The visible front of a self-driving floor scrubber, from above its bumper to the light strip under the lid. x across, y to the rear from the drive axle, z from the floor.

- Fixing planes: y -324, holes at (x, z) ±120, 340; ±115, 480; ±105, 558. And y -364, at ±30, 232.
- It meets the rear cover at y 88, the side panels at both sides and, below, the silver collar of the bumper's cover. The collar's edge rises from z 195 at the nose to z 245 at y -141.
- A lidar at y -336 scans at z 289 and needs a free view to the front and both sides, back to y -130.
- Depth camera, 90 x 25 mm, face at y -331, z 538.
- Forward ultrasonic pairs, 33 x 16 mm, at x ±187, y -286, z 408. Two more look sideways at y -252, z 375, in holders of their own.
- Two range sensors look down at the ground from scoops, pieces of their own that reach over the lower edge: floor 30 x 27 mm at x ±143, y -372, z 205, turned 20 degrees outwards, walls 3 mm.
- Charging contacts, 35 x 10 mm, at x ±82, z 215.
- Stay inside the bumper: 437 mm ahead, 320 mm to each side.
- It carries itself, small sensors and the light strip, on which the front of the closed lid rests. Splashes, 1,500 a year.

A large double-curved skin with this many recesses is a job for injection moulding. ABS at 3 mm is stiff enough for a cover and keeps a good surface.

The tool opens forwards. The body is therefore widest at the rear joint and narrows by about a degree towards the nose. Camera recess and forward ultrasonic tunnels widen forwards too and need no slides. Only the openings that face sideways do.

The lidar needs a slot right round the front. It leaves just narrow bridges, 10 to 17 mm wide, between the slot's ends and the side panels. The band below would hang on those, so it has two screw bosses of its own, and six more hold the upper part. All are 9.6 mm thick with 3.9 mm pilots for 4.8 mm tapping screws driven from inside, so no head shows. The bosses are cored towards the skin, to limit sink marks.

The contact windows leave 3 mm all round for an insulator.

The model, in CadQuery:

```python
"""Front shell."""

import math
import cadquery as cq

WALL = 3
GAP = 0.8  # seam between two covers
SEAM_Y = 88  # front shell meets rear shell; the body is widest here
TAIL_Y = 374
CREASE_Z = 499
LIGHT_Z = 572
TOP_Z = 590
SLOT_Z0, SLOT_Z1, SLOT_END_Y = 257, 305, -134
SLOT_NOTCH, SLOT_NOTCH_AT = (22, 8), (-149, 300.5)  # a small step in the slot's upper edge, at each end
FLANK_DRAFT = 0.015
FRONT_FULLNESS, REAR_FULLNESS = (3.1, 5.2), (3, 3)  # exponents of the plan, across and along
BOSS_D, PILOT_D = 9.6, 3.9  # for 4.8 tapping screws
BRIDGE_Y = -324
NOSE_Y = -364
PANEL_EDGE = [(-175, 224), (-141, 245), (-121, 271), (-103, 316), (-85, 372), (-60, 435), (-35, 472), (10, 507), (84, 530), (149, 541), (205, 546), (252, 538), (279, 505), (290, 440), (294, 300), (296, 30)]
SHELF = [(0, -433, 0, 132, 158, 168, 195), (100, -427, 7, 132, 158, 169, 195), (190, -417, 20, 132, 158, 172, 197), (258, -403, 35, 133, 158, 175, 199),
         (301, -373, 52, 135, 159, 178, 202), (312, -315, 72, 141, 160, 183, 206), (313.5, -252, 86, 148, 161, 189, 212), (314.5, -196, 90, 153, 162, 197, 219), (315.5, -141, 90, 156, 163, 214, 245)]
FRONT_BOSSES = [(s * x, z) for x, z in ((120, 340), (115, 480), (105, 558)) for s in (-1, 1)]
BAND_BOSSES = [(-30, 232), (30, 232)]
EYE_Z, EYE_Y, EYE_MOUTH, EYE_FLOOR = 538, -338, (150, 52), (100, 24)  # upper camera recess
SONAR_FRONT, SONAR_SIDE, SONAR_SLOT = (187, -286, 408), (209, -252, 375), (38, 22)
SCOOP_FRONT, SCOOP_FRONT_TURN = (143, -372, 205), 20
SCOOP_FLOOR = (30, 27)
CONTACT_X = 82
CONTACT_Z = 215
CONTACT = (35, 10, 12)
CUP_WALL, SCOOP_WALL, HOLDER_WALL = 2.6, 3, 2.2
CAMERA_HOLE, SONAR_HOLE = (88, 17), (34, 17.4)
X = cq.Vector(1, 0, 0)
Y = cq.Vector(0, 1, 0)


def flank(z):
    return 264 - 0.066 * (z - 160)


def nose(z):
    brow = max(z - CREASE_Z, 0) / (TOP_Z - CREASE_Z)
    return -401 + 0.178 * (z - 200) - 20 * brow - 24 * brow ** 2


def within(p, off):
    """Whether p lies inside the skin, grown by off."""
    (n, m), reach = (FRONT_FULLNESS, SEAM_Y - nose(p.z)) if p.y < SEAM_Y else (REAR_FULLNESS, TAIL_Y - SEAM_Y)
    along = abs(p.y - SEAM_Y)
    return (abs(p.x) / (flank(p.z) + off - FLANK_DRAFT * along)) ** n + (along / (reach + off)) ** m < 1


def on_skin(start, way, off=0.0):
    """Where the line from start, inside the body, leaves the skin."""
    start, way, lo, hi = cq.Vector(start), cq.Vector(way).normalized(), 0, 700
    for _ in range(26):
        mid = (lo + hi) / 2
        lo, hi = (mid, hi) if within(start + way * mid, off) else (lo, mid)
    return start + way * lo


def curve(points):
    """A spline with even knots, so that lofts between such curves stay fair."""
    return cq.Edge.makeSpline([cq.Vector(p) for p in points], parameters=list(range(len(points))))


def closed(*parts):
    """A wire through edges and corner points, joined by straight lines."""
    ends = [(p.startPoint(), p.endPoint()) if isinstance(p, cq.Edge) else (cq.Vector(p), cq.Vector(p)) for p in parts]
    links = [cq.Edge.makeLine(a[1], b[0]) if (a[1] - b[0]).Length > 1e-5 else None for a, b in zip(ends, ends[1:] + ends[:1])]
    return cq.Wire.assembleEdges([e for pair in zip(parts, links) for e in pair if isinstance(e, cq.Edge)])


def plan(z, off, first, last, steps):
    """Points of the body's plan from one bearing to another; 0 is +x and -90 the nose."""
    turns = [math.radians(first + (last - first) * k / steps) for k in range(steps + 1)]
    return [on_skin((0, SEAM_Y, z), (math.cos(t), math.sin(t) * (1.6 if math.sin(t) < 0 else 1), 0), off) for t in turns]


def lofted(wires, ruled=False):
    return cq.Solid.makeLoft(list(wires), ruled)


def prism(wire, way):
    return cq.Solid.extrudeLinear(wire, [], way)


def cone(at, way, d0, d1, length):
    return cq.Solid.makeCone(d0 / 2, d1 / 2, length, at, way)


def boss(at, way, length, d=BOSS_D):
    """A screw boss from its seat to the wall, with half a degree of draft."""
    return cone(at, way, d, d + 0.018 * length, length)


def pilot(at, way, length, d=PILOT_D):
    return cone(at - way * 0.5, way, d + 0.12, d + 0.11 - 0.019 * length, length + 0.5)


def rounded(plane, w, h, r=None):
    """A rounded rectangle on a plane, as a wire; without r, a slot."""
    r = r or h / 2 - 0.3
    return outline(plane, [(sx * w / 2, sy * h / 2, r) for sx, sy in ((1, 1), (-1, 1), (-1, -1), (1, -1))])


def outline(plane, corners):
    """A polygon on a plane, as a wire; a corner's third number is its radius."""
    parts, spots = [], [cq.Vector(c[0], c[1], 0) for c in corners]
    for k, c in enumerate(corners):
        here = spots[k]
        if len(c) < 3 or not c[2]:
            parts.append(plane.toWorldCoords(here))
            continue
        a, b = (spots[k - 1] - here).normalized(), (spots[(k + 1) % len(spots)] - here).normalized()
        half = math.acos(a.dot(b)) / 2
        back, middle = c[2] / math.tan(half), (a + b).normalized() * (c[2] / math.sin(half) - c[2])
        parts.append(cq.Edge.makeThreePointArc(*(plane.toWorldCoords(here + v) for v in (a * back, middle, b * back))))
    return closed(*parts)


def facing_front(y, x=0, z=0):
    """Sketch plane with x across and z up, looking at the nose."""
    return cq.Plane(cq.Vector(x, y, z), X, -Y)


def facing_side(x, y=0, z=0):
    """Sketch plane with y across and z up."""
    return cq.Plane(cq.Vector(x, y, z), Y, X)


def both(shape):
    return [shape, shape.mirror("YZ")]


def beside(points, by):
    """A line of points moved to its left by a distance."""
    out = []
    for k, (u, v) in enumerate(points):
        (u0, v0), (u1, v1) = points[max(k - 1, 0)], points[min(k + 1, len(points) - 1)]
        run = math.hypot(u1 - u0, v1 - v0)
        out.append((u - by * (v1 - v0) / run, v + by * (u1 - u0) / run))
    return out


def shelled(outside, inside, trim):
    """A moulded shell: its outside, less its inside, trimmed to its edge."""
    return outside.cut(inside).clean().intersect(trim).clean()


def front_hull(off, z0, z1):
    """The front half of the body: one taper up to the crease, and the brow above it."""
    def section(z):
        points = plan(z, off, 0, -180, 36)
        return closed(curve(points), points[-1] + Y * 150, points[0] + Y * 150)
    taper = lofted([section(z0), section(CREASE_Z)], True)
    brow = lofted(section(CREASE_Z + (z1 - CREASE_Z) * k / 2) for k in range(3))
    return taper.fuse(brow).clean()


def panel_opening(gap):
    """The side panels' outline, right through the body."""
    edge = [(-400, y, z) for y, z in beside(PANEL_EDGE, gap)]
    return prism(closed(curve(edge), (-400, 296, -60), (-400, -175, -60)), X * 800)


def turn(axis, angle):
    return cq.Location((0, 0, 0), axis, angle)


FRONT_SCOOP = cq.Location(SCOOP_FRONT) * turn((1, 0, 0), 90) * turn((0, 1, 0), SCOOP_FRONT_TURN)
FRONT_SCOOP_MOUTH = [(27, 17, 16), (-27, 17, 16), (-52, -36, 9), (52, -36, 9)]


def front_scoop(grow):
    """A sensor scoop: it opens from a floor, which looks down at the ground, to a trapezoid."""
    floor_plane = cq.Plane(FRONT_SCOOP * turn((1, 0, 0), 14) * cq.Location((0, 0, -grow)))
    mouth_plane = cq.Plane(FRONT_SCOOP * cq.Location((0, 0, 31)))
    floor = rounded(floor_plane, SCOOP_FLOOR[0] + 2 * grow, SCOOP_FLOOR[1] + 2 * grow, 2 + grow)
    mouth = outline(mouth_plane, [(u + math.copysign(grow, u), v + math.copysign(grow, v), r + grow) for u, v, r in FRONT_SCOOP_MOUTH])
    return lofted([floor, mouth], True)


def slot_wedge():
    """The lidar slot as seen from the side; it opens towards the front."""
    return across([(-470, SLOT_Z0 - 1), (SLOT_END_Y - 6, SLOT_Z0 + 2, 6), (SLOT_END_Y + 8, SLOT_Z1 - 4, 4), (-470, SLOT_Z1 + 2)], 330)


def slot_notch():
    w, h = SLOT_NOTCH
    return lofted([rounded(facing_side(x, *SLOT_NOTCH_AT), w + more, h + more, 1) for x, more in ((244, 0), (300, 1.2))], True)


def light_notch():
    return across([(-420, LIGHT_Z - 1), (-246, LIGHT_Z + 1, 12), (-228, 610), (-420, 610)], 300)


def eye_recess(grow):
    floor = rounded(facing_front(EYE_Y + grow, z=EYE_Z), EYE_FLOOR[0] + 2 * grow, EYE_FLOOR[1] + 2 * grow)
    mouth = rounded(facing_front(EYE_Y - 34, z=EYE_Z - 10), EYE_MOUTH[0] + 16 + 2 * grow, EYE_MOUTH[1] + 12 + 2 * grow)
    return lofted([floor, mouth], True)


def sonar_tunnel(grow):
    x, y, z = SONAR_FRONT
    w, h = SONAR_SLOT[0] + 2 * grow, SONAR_SLOT[1] + 2 * grow
    return lofted([rounded(facing_front(y + grow, x, z), w, h), rounded(facing_front(y - 70, x, z), w + 2, h + 2)], True)


def sonar_flare(grow):
    """The mouth of the sonar that looks sideways."""
    x, y, z = SONAR_SIDE
    w, h = SONAR_SLOT[0] + 2 * grow, SONAR_SLOT[1] + 2 * grow
    return lofted([rounded(facing_side(x - grow, y, z), w, h), rounded(facing_side(x + 45, y + 16, z), w + 36, h + 2)], True)


def collar_line(gap):
    """The upper edge of the silver collar, as seen from the side."""
    return beside([(shelf_point(s, s[6], 0).y, s[6]) for s in shelf_stations(61)[38:]], gap)


def shelf_point(station, z, off):
    way = cq.Vector(math.sin(math.radians(station[2])), -math.cos(math.radians(station[2])), 0)
    return on_skin(cq.Vector(station[0], station[1], z) - way * 150, way, off)


def with_bosses(room, seats, way, reach, past=6, deepest=100):
    """The room inside a shell, less its screw bosses; each is cored down to the wall, or as deep as a thin pin allows."""
    inside = room.cut(*[boss(p, way, reach(p) + past) for p in seats]).clean()
    return inside.fuse(*[pilot(p, way, min(reach(p) + 0.2, deepest)) for p in seats]).clean()


def to_skin(way, off):
    return lambda p: (on_skin(p, way, off) - p).Length


def front_shell_forms():
    x, y, z = SONAR_FRONT
    outside = front_hull(0, 150, 604)
    outside = outside.cut(slot_wedge(), light_notch(), eye_recess(0), *both(sonar_tunnel(0)), *both(front_scoop(SCOOP_WALL + 0.1))).clean()
    outside = outside.cut(
        prism(rounded(facing_front(EYE_Y + 6, z=EYE_Z), *CAMERA_HOLE), -Y * 8),
        *both(prism(rounded(facing_front(y + 6, x, z), *SONAR_HOLE), -Y * 8)),
        *both(prism(rounded(facing_front(-370, CONTACT_X, CONTACT_Z), CONTACT[0] + 6, CONTACT[1] + 6, 1), -Y * 50)),
    ).clean()

    room = front_hull(-WALL, 140, 610).cut(eye_recess(CUP_WALL), *both(sonar_tunnel(CUP_WALL))).clean()
    seats = [cq.Vector(x, BRIDGE_Y, z) for x, z in FRONT_BOSSES] + [cq.Vector(x, NOSE_Y, z) for x, z in BAND_BOSSES]

    collar = [(-330, *p) for p in collar_line(GAP)]
    trim = across([(-480, 150), (SEAM_Y - GAP / 2, 150), (SEAM_Y - GAP / 2, TOP_Z - 1), (-480, TOP_Z - 0.2)], 330)
    trim = trim.cut(
        prism(closed((-330, -490, collar[0][2] - 1), curve(collar), (-330, collar[-1][1], 140), (-330, -490, 140)), X * 660),
        panel_opening(GAP),
    ).clean()
    return outside, with_bosses(room, seats, -Y, to_skin(-Y, -WALL)), trim


def eased(rows, count):
    """Rows at even steps along the plan, on curves that pass through the given ones and never overshoot them."""
    steps = [math.dist(a[:2], b[:2]) for a, b in zip(rows, rows[1:])]
    rates = [[(v - u) / h for u, v in zip(a, b)] for a, b, h in zip(rows, rows[1:], steps)]
    slopes = [rates[0], *([2 * p * q / (p + q) if p * q > 0 else 0 for p, q in zip(a, b)] for a, b in zip(rates, rates[1:])), rates[-1]]
    out = []
    for i in range(count):
        s, k = i * sum(steps) / (count - 1), 0
        while k < len(steps) - 1 and s > steps[k]:
            s, k = s - steps[k], k + 1
        t, h = s / steps[k], steps[k]
        out.append([(1 + 2 * t) * (1 - t) ** 2 * a + t * (1 - t) ** 2 * h * p + t * t * (3 - 2 * t) * b + t * t * (t - 1) * h * q
                    for a, b, p, q in zip(rows[k], rows[k + 1], slopes[k], slopes[k + 1])])
    return out


def shelf_stations(count):
    return eased([(-x, y, -heading, *heights) for x, y, heading, *heights in SHELF[:0:-1]] + SHELF, count)


def across(corners, reach):
    """An outline in y and z, right through the body."""
    return prism(outline(facing_side(-reach), corners), X * (2 * reach))


shell = shelled(*front_shell_forms())
shell = shell.cut(*both(sonar_flare(HOLDER_WALL + 0.1)), *both(slot_notch())).clean()

result = cq.Workplane(obj=shell)
```
